- Purpose: hold a robot's wire bundle at one point inside its elbow, so that the loop beyond can twist freely as the forearm rolls.
- It stands on a milled upright flat, 20 mm wide and 34 mm high, which may be tapped. Datum: a point on the flat at mid-height, 0.5 mm inward of its centre line.
- The roll axis is square to the flat, level with the datum and 28.5 mm inward of it.
- Two M3 screw heads, 5.5 mm across and 3 mm high, stand on the flat's inner edge: their centres are 8.2 mm inward of the datum, one 8.4 mm above it and one 8.4 mm below.
- The bundle is tied 62 mm off the flat and 13 mm above the datum. It runs upward there, its centre 1 mm outward of the datum.
- Round the roll axis, a belt reaches a radius of 20 mm near the flat; a guard of 25 mm radius stands from 18 to 54 mm off it.
- Allow for a tug of 20 N in any direction. Dry, slightly greasy air.
- 6,000 a year.

The tie point is far off the wall but needs little strength, so a bent strip does it. I stamp it from 2 mm DC01 steel, bend it once and zinc plate it.

The foot is 20 mm wide and takes two M3 screws, 10 mm apart. Its inner edge stays 24 mm from the roll axis, clear of the belt, and its rounded corners pass the two screw heads on the flat by 1.3 mm. The leg rises on the outward side, 36.5 mm from the axis, so it passes the guard with 11.5 mm to spare.

The leg tapers as the bending moment falls. At the bend, 20 N × 62 mm on a section of 20 × 2 mm gives 93 MPa, which this steel stands.

At the end a finger 12 mm wide turns upward, along the bundle. It is necked to 8 mm at the tie point, so the tie can't slide off.

CAD program (OpenSCAD, mm):

```openscad
// Elbow cable bracket, drawn lying on its foot: the origin is the brief's datum,
// x points away from the roll axis, y up and z off the flat.

$fn = 96;
eps = 0.01;

ELBOW_RISE = 35;  // height of the roll axis in the elbow; it cancels out below
CLEAR_3 = 3.4;    // clearance hole for an M3 screw
J4_BRACKET_SCREWS = [ELBOW_RISE - 5, ELBOW_RISE + 5];
K_FACTOR = 0.38;

function allowance(t) = PI / 2 * (1 + K_FACTOR) * t;

function unit(v) = v / norm(v);
function xy(p) = [p[0], p[1]];

// The arc of radius r that rounds a corner, as points.
function corner_arc(before, corner, after, r) =
    let (
        back = unit(before - corner),
        ahead = unit(after - corner),
        half = acos(back * ahead) / 2,
        centre = corner + unit(back + ahead) * r / sin(half),
        from = corner + back * r / tan(half) - centre,
        turn = (180 - 2 * half) * sign(cross(-back, ahead)),
        steps = max(2, ceil($fn * abs(turn) / 360))
    )
    [for (i = [0:steps])
        let (a = turn * i / steps)
        centre + [from[0] * cos(a) - from[1] * sin(a),
                  from[0] * sin(a) + from[1] * cos(a)]];

// An outline through corners [x, y], rounded by r, or [x, y, their own radius].
module rounded(corners, r) {
    n = len(corners);
    polygon([for (i = [0:n - 1])
        each corner_arc(
            xy(corners[(i + n - 1) % n]),
            xy(corners[i]),
            xy(corners[(i + 1) % n]),
            len(corners[i]) > 2 ? corners[i][2] : r)]);
}

// The corners of a notch that keeps a cable tie in place, on a finger's -y edge.
function tie_neck(x, half, y = 0) = [
    [x - 3.5, y - half],
    [x - 2.5, y - half + 2],
    [x + 2.5, y - half + 2],
    [x + 3.5, y - half]
];

THICK = 2;
J4_BRACKET_BEND = 6;
J4_TIE_BACK = 62;
J4_TIE_UP = 13;
FOOT_HALF = 10;  // half the width of the foot and the bend

bend_end = J4_BRACKET_BEND + allowance(THICK);
bend_centre = 2 * THICK;  // height of the bend's axis

tie = bend_end + J4_TIE_BACK - 2 * THICK;
neck = [for (p = tie_neck(J4_TIE_UP, 6)) [tie - p[1], p[0]]];
corners = [
    [-4.5, -FOOT_HALF, 4],
    [20, -FOOT_HALF, 8],
    [tie + 6, -1, 3],
    each neck,
    [tie + 6, J4_TIE_UP + 7],
    [tie - 6, J4_TIE_UP + 7],
    each [for (i = [3:-1:0]) [2 * tie - neck[i][0], neck[i][1]]],
    [tie - 6, 7, 1.5],
    [20, FOOT_HALF, 8],
    [-4.5, FOOT_HALF, 4]
];

// The flat blank with its screw holes.
module blank() {
    difference() {
        rounded(corners, 1);
        for (z = J4_BRACKET_SCREWS)
            translate([0, z - ELBOW_RISE]) circle(d = CLEAR_3);
    }
}

// The blank between x0 and x1, as sheet.
module strip(x0, x1) {
    linear_extrude(THICK)
        intersection() {
            blank();
            translate([x0, -500]) square([x1 - x0, 1000]);
        }
}

// The quarter bend, with short leads that run into the flats.
module bend() {
    outer = 2 * THICK;
    inner = THICK;
    steps = $fn / 4;
    centre = [J4_BRACKET_BEND, bend_centre];
    rotate([90, 0, 0])
        linear_extrude(2 * FOOT_HALF, center = true)
            polygon([
                centre + [-eps, -outer],
                for (i = [0:steps])
                    let (a = -90 + 90 * i / steps)
                    centre + outer * [cos(a), sin(a)],
                centre + [outer, eps],
                centre + [inner, eps],
                for (i = [0:steps])
                    let (a = -90 * i / steps)
                    centre + inner * [cos(a), sin(a)],
                centre + [-eps, -inner]
            ]);
}

module elbow_cable_bracket() {
    strip(-500, J4_BRACKET_BEND);
    bend();
    translate([J4_BRACKET_BEND, 0, bend_centre])
        rotate([0, -90, 0])
            translate([-bend_end, 0, -bend_centre])
                strip(bend_end, 500);
}

elbow_cable_bracket();
```
